A stack of ferrite cores round a metal leg has to be pressed shut and kept from sliding along it. Take z = 0 on the leg's outer mounting face and y = 0 at the middle of the stack: the ferrite fills y = ±25 mm with its top at z = -1.25, and a silicone sponge pad, 36 mm wide and 50 mm long, lies on it and must be squeezed from 4 to 2.75 mm, which pushes back with about 180 N. The mounting face ends at y = -30 and has two M4 threads at x = ±12, y = -38; a second metal face starts at y = 30, and touching it would close a shorted turn round the core. It runs at up to 70 °C, and 1,600 are needed a year.

Since only one end may touch the leg, the clamp is a cantilever. All its shape lies in one section, so I saw 48 mm lengths from an extruded 6061-T6 bar and drill two 4.5 mm holes.

- **Heel:** 8 mm thick, it reaches back to y = -62, 24 mm behind the screws. They then hold 180 x 62 / 24 = 465 N between them.
- **Arm:** its underside is at z = 1.5, which sets the pad to 2.75 mm. It is 6.5 mm thick there. The stress is highest at the screw holes: 180 x 38 / ((48 - 9) x 8² / 6) = 16 MPa.
- **Ribs:** two ribs, 2.5 mm thick, straddle the stack with 0.5 mm of play each side and overlap it by 3.75 mm.
- **Free end:** it stops at y = 28, 2 mm short of the second face.

The part in CadQuery (millimetres):

```python
"""Core clamp. Two ribs straddle the core stack. It is screwed at one end only, so that it closes no turn round the core."""

import cadquery as cq

BOTH = (-1, 1)
CLEAR = {2: 2.4, 3: 3.4, 4: 4.5, 5: 5.5}
BLOCK_W = 99
SIDE = BLOCK_W / 2
WAIST_Z = 30
CLAMP_SCREWS = [(s * 12, -38) for s in BOTH]
LIMB = 16
CORE_T = 25
CUSHION_FITTED = 2.75
POTTING_T = 2.25
CORE_IN = WAIST_Z + POTTING_T
CUSHION_SEAT = CORE_IN + LIMB + CUSHION_FITTED - SIDE
CLAMP_W, CLAMP_T, CLAMP_HEEL, RIB_IN, RIB_OUT, RIB_H = 48, 8, -62, CORE_T + 0.5, CORE_T + 3, 5
CLAMP_SECTION = [(CLAMP_HEEL, 0), (-RIB_OUT, 0), (-RIB_OUT, -RIB_H), (-RIB_IN, -RIB_H), (-RIB_IN, CUSHION_SEAT),
                 (RIB_IN, CUSHION_SEAT), (RIB_IN, -RIB_H), (RIB_OUT, -RIB_H), (RIB_OUT, CLAMP_T), (CLAMP_HEEL, CLAMP_T)]

result = (
    cq.Workplane("YZ")
    .polyline(CLAMP_SECTION)
    .close()
    .extrude(CLAMP_W / 2, both=True)
    .copyWorkplane(cq.Workplane("XY", origin=(0, 0, CLAMP_T)))
    .pushPoints(CLAMP_SCREWS)
    .hole(CLEAR[4], CLAMP_T)
)
```
